- Needed: 7,200 a year, 24 to a transformer.
- Job: wedges a coil's end face against the steel core clamp, without choking the coil's vertical oil ducts.
- Datum: the limb's axis; x along the core, y across it. Four blocks sit at each coil end, centred at x ±83, y ±156 mm.
- Gap between coil and clamp: 34 mm. The clamp's flange covers y 118.5 to 178.5.
- Under a block the coil turns a corner about x 36, y 78: 4 mm ducts at radii 56, 70, 76 and 95, outer edge at 112; on the lead side up to 16 further out. Upright sticks, 6 mm wide every 25 mm, part each duct into channels 19 mm wide.
- Copper leads rise between the blocks, out to x ±34. The next coil's half begins at x 155.
- Load: four M16 class 8.8 rods draw the clamps together. At their proof load, 91 kN each, twelve blocks share 364 kN: 30 kN a block.
- In hot mineral oil, beside live windings.

The block must insulate, stand hot oil and carry 30 kN without creeping. Densified beech does all three, and at this number it is quickly sawn from strip.

It measures 90 × 70 × 34 mm. The height is the gap. The 90 mm width reaches from x 38 to 128, 4 mm clear of the leads; the 70 mm depth covers the windings from y 121 to 191.

Flat wood would shut every duct it covers. Five grooves, 10 mm wide and 8 mm deep, are therefore milled across the coil's side at 18 mm centres. They run along y, across the curved ducts, so each duct opens into at least one.

Two grooves at 32 mm centres would do that too, but not for every channel. On the lead side the wood beyond the outer groove would cover 46 mm of the outermost duct without a break, and so shut at least one channel there at both ends. With five, no strip of wood covers more than 14 mm of any duct, less than a channel's width, so every channel stays open.

The grooves leave 40 × 70 mm of face. Taking off the ducts and what overhangs the coil's round corner, about 1,700 mm² press on the coil: 30 kN / 1,700 = 18 MPa, which is low for this material. Under the grooves 26 mm of wood remain.

The model, in CadQuery:

```python
"""Coil block. Eight clamp a coil's ends; the grooves on the coil's side let oil through from its ducts.

The origin is the block's own centre, and +z points to the coil.
"""

import cadquery as cq

BASE_H = 60
BASE_W = 40
FLOOR_T = 8
FLOOR_Z = BASE_H + FLOOR_T
WINDOW = 460
PACKETS = ((150, 170), (130, 210), (100, 234))  # strip width, and the stack out to that packet
LIMB_W = PACKETS[0][0]
PAD_T = 4
CLAMP_H = 140
FOOT_TOP = FLOOR_Z + BASE_W
YOKE_Z = (FOOT_TOP + PAD_T + LIMB_W / 2, FOOT_TOP + PAD_T + 1.5 * LIMB_W + WINDOW)
CORE_Z = sum(YOKE_Z) / 2
COIL_H = 420
BLOCK_W = 90
BLOCK_D = 70
BLOCK_GROOVE = (10, 8, 18)  # width, depth and pitch; the wood between two is narrower than a duct's channel
BLOCK_H = CORE_Z - COIL_H / 2 - FOOT_TOP - CLAMP_H

wide, deep, pitch = BLOCK_GROOVE
result = (
    cq.Workplane("XY")
    .box(BLOCK_W, BLOCK_D, BLOCK_H)
    .faces(">Z")
    .workplane()
    .rarray(pitch, 1, 5, 1)
    .rect(wide, BLOCK_D)
    .cutBlind(-deep)
)
```
